Up and down a small mill's head goes one piece that carries spindle and motor. Datum: the lift screw's axis, level with the spindle block's underside. Rods of 12 stand at x ±37.5, with bushes of 16 body and 21 flange. The nut (22 flange, four M3 on a 16 circle) seats 33.5 up and takes 300 N. The block's back is 16 ahead, with M4 threads at x ±14.5, 42 and 85 up, and seats for 3 mm dowels at x 0, 50 and 70 up. The motor, 0.55 kg, stands shaft down 70 ahead, its face 119 up, with a 27 boss and M4 studs 43.5 apart; it must shift 2 to tension a belt. Pulleys 33 and 23 across turn under it, 89 to 106 up. From above, a fixed 20 mm barrel on the screw's axis reaches down to 108. Up to 93 of height is free, under a fixed stop at x 26.5, 10 behind. The cut is 20 N, among chips; 200 a year.

Everything here hangs on one upright plane, the back of the spindle block, so that plane becomes the web of a folded 304 sheet, 2 mm thick. Flanges 31 deep go back to the bushes and nut. They are 85 apart over their outer faces, which steadies the tool and stays within the height allowed.

The motor needs a shelf 70 ahead. Two cheeks run forward from the web, and their tops fold inward as two halves that meet at a 1.5 slit. Cheeks and shelf make a box round the belt, much stiffer than a single tongue of that length. The cheeks' lower front is cut away in a curve.

Slots in the shelf let boss and studs move 2 for the belt. The web has clearance holes for the block's screws and two holes of 2.98, in which the 3 mm dowels press tight and keep the spindle upright. A 22 hole in the top flange, open toward the web, lets the barrel in. Windows in the bends keep the bushes' seats round; these are reamed after folding.

The part in FreeCAD (millimetres):

```python
"""Z carriage. Flanges backward for the bushes, cheeks forward, and from them the halves of the motor shelf; the origin is under the web's front, 16 ahead of the lift screw's axis and 31.5 above the spindle block's underside."""

import math

import FreeCAD as App
import Part
from FreeCAD import Vector

T = 2  # stainless sheet
BEND_R = 2  # inside radius
BEND = BEND_R + T  # from an outer face to where the flat begins
RELIEF = 2  # slot where a flange ends
CORNER_R = 3.5
CLEAR = {3: 3.4, 4: 4.5, 5: 5.5, 6: 6.6}  # clearance holes
Z_ROD_D = 12
Z_ROD_PITCH = 75
BUSH_WALL = 2
Z_BUSH_D = Z_ROD_D + 2 * BUSH_WALL
WINDOW_W, Z_WINDOW_W, WINDOW_H = 27, 22, 5.2  # a window through the bend keeps each bush's seat flat; no tongue stands in it
SCREW_D = 8
BARREL_D = 20
BARREL_HOLE, SCREW_HOLE = BARREL_D + 2, SCREW_D + 1
NUT_CIRCLE = 16
NUT_HOLES = [(i * NUT_CIRCLE / 8**0.5, k * NUT_CIRCLE / 8**0.5) for i in (-1, 1) for k in (-1, 1)]
CARRIAGE_W = 106
Z_CARRIAGE_H = 85
Z_FLANGE = 31
Z_BEHIND = 16
CHEEK_FROM, CHEEK_TO, CHEEK_TOE, CHEEK_NOSE, CHEEK_R = 14.5, 74.5, 20, 25, 56
SHELF_TOP, SHELF_FRONT, SHELF_BACK, SHELF_SLIT = 87.5, 83, 13, 1.5
BELT_ADJUST = 2  # slots in the shelf
BLOCK_D = 36
BLOCK_BELOW = 31.5
BLOCK_SCREW_X = 14.5
BLOCK_SCREW_Z = (42, 85)
BLOCK_SCREWS = [(s * BLOCK_SCREW_X, z) for z in BLOCK_SCREW_Z for s in (-1, 1)]
DOWEL_D = 3
DOWEL_Z = (50, 70)
DOWEL_PRESS = 0.02
MOTOR_BOSS_D = 27
MOTOR_STUD_PITCH = 43.5
BELT_CENTRES = 36
MOTOR_AHEAD = BLOCK_D / 2 + BELT_CENTRES
X, Y, Z = Vector(1, 0, 0), Vector(0, 1, 0), Vector(0, 0, 1)


def edges_at(shape, points):
    """The edges whose middles are at the points."""
    return [e for e in shape.Edges if any((e.CenterOfMass - p).Length < 0.01 for p in points)]


def folded(points, along, t=T, r=BEND_R):
    """A sheet whose section runs through the points, with the metal on its left and a radius at each corner."""
    normal = Vector(along).normalize()
    face = [Vector(*p) for p in points]
    ways = [(b - a).normalize() for a, b in zip(face, face[1:])]
    lefts = [normal.cross(way) for way in ways]
    back = [p + (a + b) * (t / (1 + a.dot(b))) for p, a, b in zip(face, lefts[:1] + lefts, lefts + lefts[-1:])]
    outline = face + back[::-1]
    sheet = Part.Face(Part.makePolygon(outline + outline[:1])).extrude(along)
    for k in range(1, len(face) - 1):
        inner, outer = (back[k], face[k]) if ways[k - 1].cross(ways[k]).dot(normal) > 0 else (face[k], back[k])
        sheet = sheet.makeFillet(r, edges_at(sheet, [inner + along * 0.5]))
        sheet = sheet.makeFillet(r + t, edges_at(sheet, [outer + along * 0.5]))
    return sheet


def window(x, z, width):
    """What a window takes out of a bend."""
    return Part.makeBox(width, BEND, WINDOW_H, Vector(x - width / 2, 0, z))


def slot(centre, length, d):
    """A slot along y, from its centre on top down through the sheet; length is between the centres of its ends."""
    r, h = d / 2, length / 2
    p1, p2 = centre + Vector(r, -h, 0), centre + Vector(r, h, 0)
    p3, p4 = centre + Vector(-r, h, 0), centre + Vector(-r, -h, 0)
    outline = Part.Wire([
        Part.LineSegment(p1, p2).toShape(),
        Part.Arc(p2, centre + Vector(0, h + r, 0), p3).toShape(),
        Part.LineSegment(p3, p4).toShape(),
        Part.Arc(p4, centre + Vector(0, -h - r, 0), p1).toShape(),
    ])
    return Part.Face(outline).extrude(Z * -T)


w, brow = CARRIAGE_W / 2, SHELF_TOP - BEND

# web and flanges
carriage = folded([(-w, Z_FLANGE, Z_CARRIAGE_H), (-w, 0, Z_CARRIAGE_H), (-w, 0, 0), (-w, Z_FLANGE, 0)], X * CARRIAGE_W)
tips = [Vector(s * w, Z_FLANGE, z) for s in (-1, 1) for z in (T / 2, Z_CARRIAGE_H - T / 2)]
carriage = carriage.makeFillet(CORNER_R, edges_at(carriage, tips))
for s in (-1, 1):
    relief = Part.makeBox(2 * (BEND + 1), T, CHEEK_TO - CHEEK_FROM + 2 * RELIEF, Vector(s * w - BEND - 1, 0, CHEEK_FROM - RELIEF))
    carriage = carriage.cut(relief)

# cheeks
bends = folded([(w, -BEND, CHEEK_FROM), (w, T, CHEEK_FROM), (-w, T, CHEEK_FROM), (-w, -BEND, CHEEK_FROM)], Z * (CHEEK_TO - CHEEK_FROM))
nose, toe = Vector(-w, -SHELF_FRONT, SHELF_TOP - CHEEK_NOSE), Vector(-w, -CHEEK_TOE, CHEEK_FROM)
chord = toe - nose
sagitta = CHEEK_R - math.sqrt(CHEEK_R**2 - (chord.Length / 2) ** 2)
middle = (nose + toe) * 0.5 + X.cross(chord).normalize() * sagitta
straights = Part.makePolygon([
    toe,
    Vector(-w, -BEND, CHEEK_FROM),
    Vector(-w, -BEND, CHEEK_TO),
    Vector(-w, -SHELF_BACK, CHEEK_TO),
    Vector(-w, -SHELF_BACK, brow),
    Vector(-w, -SHELF_FRONT, brow),
    nose,
])
cheek = Part.Face(Part.Wire(straights.Edges + [Part.Arc(nose, middle, toe).toShape()])).extrude(X * T)
cheek = cheek.makeFillet(1.5, edges_at(cheek, [tip + X * (T / 2) for tip in (nose, toe)]))
other_cheek = cheek.translated(X * (CARRIAGE_W - T))

# motor shelf
shelf = folded(
    [(w, -SHELF_BACK, brow - T), (w, -SHELF_BACK, SHELF_TOP), (-w, -SHELF_BACK, SHELF_TOP), (-w, -SHELF_BACK, brow - T)],
    Y * (SHELF_BACK - SHELF_FRONT),
)
for part in (bends, cheek, other_cheek, shelf):
    carriage = carriage.fuse(part).removeSplitter()

motor = Vector(0, -MOTOR_AHEAD, SHELF_TOP)
cuts = [
    Part.makeBox(SHELF_SLIT, 2 * SHELF_FRONT, T, motor - Vector(SHELF_SLIT / 2, SHELF_FRONT, T)),
    slot(motor, BELT_ADJUST, MOTOR_BOSS_D + 0.3),
]
for s in (-1, 1):
    cuts.append(slot(motor + X * (s * MOTOR_STUD_PITCH / 2), BELT_ADJUST, CLEAR[4]))

# windows
for s in (-1, 1):
    for z in (0, Z_CARRIAGE_H - WINDOW_H):
        cuts.append(window(s * Z_ROD_PITCH / 2, z, Z_WINDOW_W))
cuts.append(window(0, Z_CARRIAGE_H - WINDOW_H, WINDOW_W))

# lift screw's nut below, its barrel above, and the bushes
cuts.append(Part.makeCylinder(SCREW_HOLE / 2, T, Vector(0, Z_BEHIND, 0)))
for x, y in NUT_HOLES:
    cuts.append(Part.makeCylinder(CLEAR[3] / 2, T, Vector(x, Z_BEHIND + y, 0)))
cuts.append(slot(Vector(0, (Z_BEHIND + BEND) / 2, Z_CARRIAGE_H), Z_BEHIND - BEND, BARREL_HOLE))  # opens into the window
for s in (-1, 1):
    cuts.append(Part.makeCylinder(Z_BUSH_D / 2, Z_CARRIAGE_H, Vector(s * Z_ROD_PITCH / 2, Z_BEHIND, 0)))

# spindle block's screws and dowels
for x, z in BLOCK_SCREWS:
    cuts.append(Part.makeCylinder(CLEAR[4] / 2, T, Vector(x, 0, z - BLOCK_BELOW), Y))
for z in DOWEL_Z:
    cuts.append(Part.makeCylinder((DOWEL_D - DOWEL_PRESS) / 2, T, Vector(0, 0, z - BLOCK_BELOW), Y))

for tool in cuts:
    carriage = carriage.cut(tool)

result = carriage.removeSplitter()
Part.show(result)
```
